At the lower end of an exoskeleton's shin tube, a 6 mm lock pin holds the leg's length. The tube is 35 mm fore and aft, 20 mm across, with 6 mm corners and a 1 mm wall. This part surrounds the tube's end and gives the pin's pull grip a seat, so that the grip can't turn. From the tube's end, the pin crosses fore and aft at 27 mm. Its head, in front, is 12 mm across, and its two locking balls stand out behind; both must bear on the tube itself. The grip is 16 mm wide and reaches from 1 to 56 mm. On each side a liner's catch, 10 mm wide, lies on the tube up to 18 mm. The part sees hand force, mud and knocks. The yearly need is 200.

Sintered PA12 suits a thin collar with openings on four sides, and 200 a year wouldn't pay for a mould. The bore is 0.2 mm larger than the tube all round, for adhesive.

Outside it is 40 × 24 mm and 56 mm high, so the grip is backed over its whole length. The corners have a 7 mm radius, which leaves the front flat for only 5 mm each side of the middle. A 16 mm grip hollowed to match wraps onto the corners and can't turn.

A 13 mm hole in front and a 9 mm one behind let the pin's head and balls reach the tube, so the leg's load never passes through nylon. Notches 12 mm wide and 21 mm high clear the catches. A rib 12 mm wide stands 4 mm out behind.

CAD program (CadQuery, mm):

```python
"""Shank sleeve. Bonded round the strut's mouth, with a rib behind."""

import cadquery as cq

LEAD_IN = 0.4
PRINT_GAP = 0.4
STRUT_W, STRUT_H, STRUT_R = 35, 20, 6
CATCH_W = 10
CATCH_L = 18
SHANK_FOOT_Z = 156
SHANK_LOCK_Z = 183
CLAMP_W, CLAMP_T, CLAMP_H, CLAMP_RIB = 40, 24, 56, 4
LOCK_D = 6
LOCK_HEAD_D = 12
FORE = 1
AFT = -1


def oblong(length, width, radius):
    return cq.Sketch().rect(length, width).vertices().fillet(radius)


def catch_notch():
    return oblong(CATCH_W + 2, 2 * (CATCH_L + 3), 4)


rib = (
    cq.Workplane("XY", origin=(-CLAMP_W / 2, 0, 0))
    .placeSketch(oblong(2 * CLAMP_RIB, 12, 2))
    .extrude(CLAMP_H)
)
bore = (
    cq.Workplane("XY")
    .placeSketch(oblong(STRUT_W + PRINT_GAP, STRUT_H + PRINT_GAP, STRUT_R + PRINT_GAP / 2))
    .extrude(CLAMP_H)
)

sleeve = (
    cq.Workplane("XY")
    .placeSketch(oblong(CLAMP_W, CLAMP_T, STRUT_R + 1))
    .extrude(CLAMP_H)
    .union(rib)
    .faces(">Z")
    .edges()
    .chamfer(0.8)
    .cut(bore)
)

# the bore's mouth
mouth = cq.selectors.BoxSelector(
    (-STRUT_W / 2 - 0.5, -STRUT_H / 2 - 0.5, CLAMP_H - 0.1),
    (STRUT_W / 2 + 0.5, STRUT_H / 2 + 0.5, CLAMP_H + 0.1),
    boundingbox=True,
)
sleeve = sleeve.edges(mouth).chamfer(LEAD_IN)

for way, d in ((FORE, LOCK_HEAD_D + 1), (AFT, LOCK_D + 3)):  # the lock pin's head and balls bear on the strut itself
    sleeve = sleeve.cut(
        cq.Workplane("YZ", origin=(0, 0, SHANK_LOCK_Z - SHANK_FOOT_Z))
        .circle(d / 2)
        .extrude(way * CLAMP_W)
    )

sleeve = sleeve.cut(
    cq.Workplane("XZ").placeSketch(catch_notch()).extrude(CLAMP_T, both=True)
)

result = sleeve
```
